Please design the front casing of a burner damper actuator, 30,000 a year. Datum: shaft axis and burner face; x right, y down, z inward.

- Burner: M5 screws at (-40, 0), (-30, ±13).
- Front bearing plate, x -23 to 58, y ±30, seats at z 2: M3 screws at (0, ±20), (42, ±23); 3 mm dowel at (17, 24). Its bush flanges reach z 3.5: 16 mm across at (0, 0), 10 at (26, -15), 8 at (39.9, -0.1) and (-10, -24.5). A 3 mm axle with a 4.8 mm spring stands at (25.5, 14.3).
- Rear plate seats at z 29.5: M3 at (51, -27), (-13, 36), (6, 36), (-22, -27); 3 mm pins at (51, -20), (-20, 36).
- Output wheel, z 8.25 to 13.25: its 6.8 mm slot must stop at (-13.9, 8), with 255 N.
- Cover, 122 x 93, meets you at z 23: M3 at (53, -40.7), (-53, 40.7).
- Two PG9 glands without lock nuts, left side; M4 earth screw.

It holds mains parts and must reach IP40.

Many seats at different heights, an earthed body and this volume point to a pressure die casting, in aluminium A380. Side walls are just under 4 mm, with 1 degree of draft outside and on the posts, 2 in the core and 3 on the bosses. Ribs tie the M5 bosses and rear-plate posts to the walls. Threads, dowel holes and gland entries are cut after casting, because drafted cores can't give them.

The wheel stops against a 6 mm post. A plinth up to z 7.5 shortens it, so even with 255 N at its tip the bending is 255 x 5.75 / 21.4 = 69 MPa. The plinth stays 0.75 mm under the wheel.

A 3 mm lip stands inside the cover, so that a 1 mm wire can't pass the seam. A pad thickens the wall at the glands to about 4.4 mm, which gives three turns of PG9 thread.

CAD program (FreeCAD, mm):

```python
"""Housing."""

import FreeCAD as App
import Part
from FreeCAD import Vector
from math import atan2, cos, degrees, hypot, radians, sin, sqrt, tan


def polar(radius, angle, centre=(0, 0)):
    return centre[0] + radius * cos(radians(angle)), centre[1] + radius * sin(radians(angle))


DRAFT, CORE_DRAFT, BOSS_DRAFT = 1, 2, 3
WIDTH = 122
HEIGHT = 93
CROWN, CORNER, EDGE = 2, 3, 1.5
PARTING, SEAM, LIP_TOP = 20.5, 23, 26
FLOOR, LIP_OUT, LIP_IN = 3.8, 2.25, 3.5
RECESS = (47, 35.5)
RECESS_R = 3
COVER_SCREWS = [(53, -40.7), (-53, 40.7)]
PAD, PAD_TOP, PAD_START, PAD_LEAN, FOOT_LEAN = 0.8, -1, 2.5, 2.5, 1.8
ENTRY_Z, ENTRIES = 11.5, (7.5, 28)
ENTRY_D, ENTRY_DEPTH = 15.2, 9  # thread PG9, DIN 40430, 14 clear, for the fitter's glands, which grip cables of 4 to 8
MOUNTS, MOUNT_TOP = [(-40, 0), (-30, -13), (-30, 13)], 15  # M5, for the spacers of the burner's bracket
DIMPLES, DIMPLE_D, DIMPLE_DEPTH = [(-37, -8.5), (-37, 8.5)], 5, 1  # locating recesses
EARTH, EARTH_TOP = (-44, -26), 14
POST_D, RIB, BOSS_TOP, PLINTH = 6, 3, 7.5, 9.5
TAPS = {3: (2.5, 9, 11), 4: (3.3, 9, 11), 5: (4.2, 9.5, 12.5)}  # tap drill, thread depth, drill depth
DOWEL_HOLE = (2.8, 6.5, 8)  # drill, reamed depth, drill depth
SHEET, SEAT_Z, SEAT_GAP = 2.5, 2, 0.7
PLATE_X, PLATE_Y, PLATE_R = (-23, 58), (-30, 30), 2
PLATE_SCREWS = [(0, -20), (0, 20), (42, -23), (42, 23)]
PLATE_DOWEL, SPARE_BUSH = (17, 24), (-10, -24.5)  # the spare bush carries nothing in this gear train
DECK_Z = 29.5
DECK_SCREWS = [(51, -27), (-13, 36), (6, 36), (-22, -27)]
DECK_DOWELS = [(51, -20), (-20, 36)]
DOWEL_D = 3
SHAFT_BUSH = (10.02, 13, 16, 6.5)
SMALL_BUSH = (3, 6, 8, SHEET)
STAGES = [(0.5, 10, 46), (0.6, 15, 53), (0.6, 13, 55), (1, 10, 50)]
WHEEL_Z = [(19, 21.5), (24, 27), (14.25, 17.75), (8.25, 13.25)]
SPAN = [module * (pinion + wheel) / 2 for module, pinion, wheel in STAGES]
THIRD = polar(SPAN[3], -30)
SECOND = polar(SPAN[2], 47, THIRD)
FIRST = polar(SPAN[1], 135, SECOND)
STOP_R = 16
STOP_ANGLE = 150
ENTRY_FACE = App.Placement(Vector(-WIDTH / 2 - PAD, 0, 0), App.Rotation(Vector(0, 0, 1), -PAD_LEAN))


def rounded(points, radius):
    """The arcs (x, y, radius, first angle, last angle) around a convex, anticlockwise row of points."""
    arcs = []
    for i, (x, y) in enumerate(points):
        before, after = points[i - 1], points[(i + 1) % len(points)]
        first = degrees(atan2(y - before[1], x - before[0])) - 90
        last = degrees(atan2(after[1] - y, after[0] - x)) - 90
        arcs.append((x, y, radius, first, first + (last - first) % 360))
    return arcs


def panel(xs, ys, radius, grow=0):
    left, right = xs[0] + radius, xs[1] - radius
    low, high = ys[0] + radius, ys[1] - radius
    return rounded([(left, low), (right, low), (right, high), (left, high)], radius + grow)


def link(start, end, width):
    return rounded([start, end], width / 2)


def outline_wire(outline, z, inset=0):
    """Joins the arcs of an outline, with straight lines where they are apart."""
    arcs = [
        Part.makeCircle(radius - inset, Vector(x, y, z), Vector(0, 0, 1), first, last)
        for x, y, radius, first, last in outline
    ]
    edges = []
    for i, arc in enumerate(arcs):
        following = arcs[(i + 1) % len(arcs)]
        start = arc.valueAt(arc.LastParameter)
        end = following.valueAt(following.FirstParameter)
        edges.append(arc)
        if start.distanceToPoint(end) > 1e-5:
            edges.append(Part.makeLine(start, end))
    return Part.Wire(edges)


def prism(outline, start, end, taper):
    """Extrudes an outline from one level to another."""
    inset = abs(end - start) * tan(radians(taper))
    return Part.makeLoft([outline_wire(outline, start), outline_wire(outline, end, inset)], True, True)


def discs(places, diameter, start, end, taper):
    """Round, drafted bodies from one level to another."""
    height = abs(end - start)
    top = diameter / 2 - height * tan(radians(taper))
    return [
        Part.makeCone(diameter / 2, top, height, Vector(x, y, start), Vector(0, 0, end - start))
        for x, y in places
    ]


def edges_at(shape, z):
    return [edge for edge in shape.Edges if all(abs(vertex.Z - z) < 1e-5 for vertex in edge.Vertexes)]


def section(inset=0):
    """The crowned outline of housing and cover."""
    x, y = WIDTH / 2 - CROWN - inset, HEIGHT / 2 - CROWN - inset
    corner = max(CORNER - inset, 2)
    # radii and centres of the crowned sides
    side_r, end_r = (y**2 + CROWN**2) / (2 * CROWN), (x**2 + CROWN**2) / (2 * CROWN)
    side, end = x + CROWN - side_r, y + CROWN - end_r
    # centre of the corner arc, which touches both
    span = hypot(side, end)
    along = ((side_r - corner) ** 2 - (end_r - corner) ** 2 + span**2) / (2 * span)
    across = sqrt((side_r - corner) ** 2 - along**2)
    ux, uy = -side / span, end / span
    px, py = side + along * ux - across * uy, along * uy + across * ux
    a = degrees(atan2(py, px - side))
    b = degrees(atan2(py - end, px))
    return [
        (side, 0, side_r, -a, a),
        (px, py, corner, a, b),
        (0, end, end_r, b, 180 - b),
        (-px, py, corner, 180 - b, 180 - a),
        (-side, 0, side_r, 180 - a, 180 + a),
        (-px, -py, corner, 180 + a, 180 + b),
        (0, -end, end_r, 180 + b, 360 - b),
        (px, -py, corner, 360 - b, 360 - a),
    ]


def corners(grow=0):
    """The two opposite corners that take the cover screws."""
    return [
        panel((RECESS[0], WIDTH), (-HEIGHT, -RECESS[1]), RECESS_R, grow),
        panel((-WIDTH, -RECESS[0]), (RECESS[1], HEIGHT), RECESS_R, grow),
    ]


def blind_hole(diameter, drill, depth, drill_tip):
    """A tapped or reamed hole, down from z = 0."""
    point = drill / 2 * tan(radians(20))
    profile = Part.makePolygon([
        Vector(0, 0, 0),
        Vector(diameter / 2, 0, 0),
        Vector(diameter / 2, 0, -depth),
        Vector(drill / 2, 0, -depth),
        Vector(drill / 2, 0, point - drill_tip),
        Vector(0, 0, -drill_tip),
        Vector(0, 0, 0),
    ])
    return Part.Face(profile).revolve(Vector(0, 0, 0), Vector(0, 0, 1), 360)


def windows():
    """Openings in the housing's floor for the bushes and axles."""
    train = prism(rounded([THIRD, SECOND, FIRST], 8), FLOOR, SEAT_Z, 5)
    return [train] + discs([(0, 0)], SHAFT_BUSH[2] + 2, FLOOR, SEAT_Z, 5)


room = prism(section(LIP_IN), LIP_TOP, FLOOR, CORE_DRAFT)
room = room.makeFillet(0.5, edges_at(room, FLOOR))
for corner in corners(-1.8):
    room = room.cut(prism(corner, FLOOR, LIP_TOP, DRAFT))
# ribs from the deck posts and mounting bosses to the walls
for places, angles, top in [(DECK_SCREWS, (0, 90, 90, -90), PARTING), (MOUNTS, (215, -90, 90), MOUNT_TOP - 1)]:
    for place, angle in zip(places, angles):
        room = room.cut(prism(link(place, polar(HEIGHT / 2, angle, place), RIB), FLOOR, top, CORE_DRAFT))

casting = prism(section(), PARTING, 0, DRAFT)
casting = casting.makeFillet(EDGE, edges_at(casting, 0))
casting = casting.fuse(prism(section(), PARTING, SEAM, DRAFT))
casting = casting.fuse(prism(section(LIP_OUT), SEAM, LIP_TOP, CORE_DRAFT))  # lip inside the cover
for corner in corners(1):
    casting = casting.cut(prism(corner, LIP_TOP, SEAM, CORE_DRAFT))
# gland pad and foot
pad = prism(panel((0, 6), (PAD_TOP, HEIGHT / 2 - CROWN + PAD), 1), PARTING, PAD_START, DRAFT)
pad.Placement = ENTRY_FACE
foot = prism(panel((CROWN + 0.5 - WIDTH / 2, 0), (-4, 0), 1), PARTING, 0.5, DRAFT)
foot.Placement = App.Placement(Vector(0, HEIGHT / 2 + PAD, 0), App.Rotation(Vector(0, 0, 1), FOOT_LEAN))
casting = casting.fuse(pad).fuse(foot).removeSplitter().cut(room)
# deck posts, stop post on its plinth, and screw bosses
casting = casting.fuse(discs(DECK_SCREWS[2:], POST_D + 0.9, FLOOR, DECK_Z, DRAFT))
for screw, dowel in zip(DECK_SCREWS, DECK_DOWELS):
    casting = casting.fuse(prism(link(screw, dowel, POST_D + 0.9), FLOOR, DECK_Z, DRAFT))
stop = polar(STOP_R, STOP_ANGLE)
casting = casting.fuse(discs([stop], POST_D + 0.15, FLOOR, WHEEL_Z[3][1], DRAFT))
casting = casting.fuse(prism(link(stop, MOUNTS[2], PLINTH), FLOOR, BOSS_TOP, BOSS_DRAFT))
for place in MOUNTS[1:]:
    casting = casting.fuse(prism(link(MOUNTS[0], place, RIB), FLOOR, MOUNT_TOP - 1, CORE_DRAFT))
for places, diameter, top in [
    (MOUNTS, 11, MOUNT_TOP),
    ([EARTH], 10, EARTH_TOP),
    ([*PLATE_SCREWS, PLATE_DOWEL], 7, BOSS_TOP),
    ([SPARE_BUSH], 12, 5.5),
]:
    casting = casting.fuse(discs(places, diameter, FLOOR, top, BOSS_DRAFT))
casting = casting.removeSplitter()
# seat of the front plate, with room for its bushes
casting = casting.cut(prism(panel((PLATE_X[0], WIDTH), PLATE_Y, PLATE_R, SEAT_GAP), 0, SEAT_Z, CORE_DRAFT))
casting = casting.cut(discs([SPARE_BUSH], SMALL_BUSH[2] + 1, SEAT_Z, FLOOR, CORE_DRAFT))
casting = casting.cut(windows())
casting = casting.cut(discs(DIMPLES, DIMPLE_D, 0, DIMPLE_DEPTH, 10))

holes = [Part.makeCylinder(3 / 2, BOSS_TOP - SEAT_Z, Vector(*place, SEAT_Z)) for place in PLATE_SCREWS]
holes.append(Part.makeCylinder(DOWEL_D / 2, BOSS_TOP - SEAT_Z, Vector(*PLATE_DOWEL, SEAT_Z)))
for place in MOUNTS:
    hole = blind_hole(5, *TAPS[5]).rotated(Vector(0, 0, 0), Vector(1, 0, 0), 180)
    holes.append(hole.translated(Vector(*place, 0)))
for place in [(*place, DECK_Z) for place in DECK_SCREWS] + [(*place, SEAM) for place in COVER_SCREWS]:
    holes.append(blind_hole(3, *TAPS[3]).translated(Vector(*place)))
holes.append(blind_hole(4, *TAPS[4]).translated(Vector(*EARTH, EARTH_TOP)))
for place in DECK_DOWELS:
    holes.append(blind_hole(DOWEL_D, *DOWEL_HOLE).translated(Vector(*place, DECK_Z)))
for y in ENTRIES:
    start = ENTRY_FACE.multVec(Vector(-ENTRY_DEPTH, y, ENTRY_Z))
    axis = ENTRY_FACE.Rotation.multVec(Vector(1, 0, 0))
    holes.append(Part.makeCylinder(ENTRY_D / 2, 2 * ENTRY_DEPTH, start, axis))

housing = casting
for hole in holes:
    housing = housing.cut(hole)

result = housing.removeSplitter()
Part.show(result)
```
